Design the shaft that takes a winch's crank torque to its pinion. Distances run outward from the inner face of the crank-side wall.

- Pinion: −10 to −2.5
- Bearing sleeve, bore 15 mm: −2.5 to 8.3
- Saddle: 8.3 to 10.8
- Shim, bore 15 mm: 10.8 to 12.3
- Crank arm: 12.3 to 17.3
- M10 lock nut from 17.3, 11.4 mm high, with 8 mm of thread

Pinion, saddle and arm have 14.95 mm holes with two flats 10.15 mm apart. The nut, at 35 N m, clamps the whole stack against the shaft. The sleeve turns in the crank-side bush, which runs from −2.2 to 8. The far bush, 18.14 mm in bore, runs from −97 to −86.8, where its flange faces inward.

The hand gives up to 46 N m. With the crank taken off, the shaft must not slide out through the far bush. It works outdoors. 50,000 a year.

The far bush takes 18 mm, a stock size of bright bar, so most of the shaft stays as drawn. I use 42CrMo4, bought quenched and tempered. The bar is sawn, turned from each end and given two milled flats, then zinc plated against rust.

At −10 the bar steps down to 14.8 mm with flats 10 mm apart. The step is the shoulder that the stack is clamped on, and one pair of flats keys pinion, saddle and arm. Even a 10 mm round inside those flats would see only 16 × 46,250 / (π × 10³) = 235 MPa in shear.

The flats end 0.7 mm below the arm's top, so the nut presses on the arm and not on the shaft. A 7.8 mm relief follows, then M10. The nut's preload of about 17.5 kN puts 366 MPa on the relief.

A groove of 17 × 1.3 mm takes a standard circlip 0.8 mm inside the far bush's flange. The shaft floats only 0.3 mm each way in use, so the ring does not rub.

CAD program (FreeCAD, mm):

```python
"""Drive shaft, along z, with its crank end up. The inner face of the crank-side wall is at z = IN_RIGHT, 107."""

import FreeCAD as App
import Part
from FreeCAD import Vector

WIDTH = 95
SHEET = 3
LEFT = 15
RIGHT = LEFT + WIDTH
IN_LEFT, IN_RIGHT = LEFT + SHEET, RIGHT - SHEET
PINION_PLATES = 3
PINION_T = 2.5
SHAFT_D = 18
KEY_D = 14.8
KEY_AF = 10
BUSH_L = 8
BUSH_FLANGE_T = 2.2
THREAD_D = 10
RELIEF_D = 7.8
RELIEF_W = 2.5
RING_GROOVE = 17
RING_SLOT = 1.3
RING_FLOAT = 0.8
END_FLOAT = 0.3  # at each end of the crank-side bush
SHAFT_FOOT, RING_Z = IN_LEFT - BUSH_L - 1, IN_LEFT + BUSH_FLANGE_T + RING_FLOAT
JOURNAL_Z, SADDLE_Z = IN_RIGHT - BUSH_FLANGE_T - END_FLOAT, IN_RIGHT + BUSH_L + END_FLOAT
PINION_Z = JOURNAL_Z - PINION_PLATES * PINION_T
ARM_T = 5
SHIM_T = 1.5
SADDLE_T = 2.5
ARM_Z = SADDLE_Z + SADDLE_T + SHIM_T
NUT_Z = ARM_Z + ARM_T
FLATS_TOP, SHAFT_TOP = NUT_Z - 0.7, NUT_Z + 13


def turned(*points):
    """A profile of (radius, z) points turned about z."""
    profile = [Vector(r, 0, z) for r, z in points]
    face = Part.Face(Part.makePolygon(profile + profile[:1]))
    return face.revolve(Vector(0, 0, 0), Vector(0, 0, 1), 360)


body, key, thread, relief, groove = SHAFT_D / 2, KEY_D / 2, THREAD_D / 2, RELIEF_D / 2, RING_GROOVE / 2
shaft = turned((0, SHAFT_FOOT), (body - 0.5, SHAFT_FOOT), (body, SHAFT_FOOT + 0.5), (body, RING_Z), (groove, RING_Z), (groove, RING_Z + RING_SLOT),
               (body, RING_Z + RING_SLOT), (body, PINION_Z - 0.3), (body - 0.3, PINION_Z), (key, PINION_Z), (key, FLATS_TOP - 0.3), (key - 0.3, FLATS_TOP),
               (relief, FLATS_TOP), (relief, FLATS_TOP + RELIEF_W), (thread, FLATS_TOP + RELIEF_W), (thread, SHAFT_TOP - 1), (thread - 1, SHAFT_TOP), (0, SHAFT_TOP))
flats = [
    Part.makeBox(SHAFT_D, SHAFT_D, FLATS_TOP - PINION_Z, Vector(-SHAFT_D / 2, y, PINION_Z))
    for y in (KEY_AF / 2, -KEY_AF / 2 - SHAFT_D)
]

result = shaft.cut(flats).removeSplitter()
Part.show(result)
```
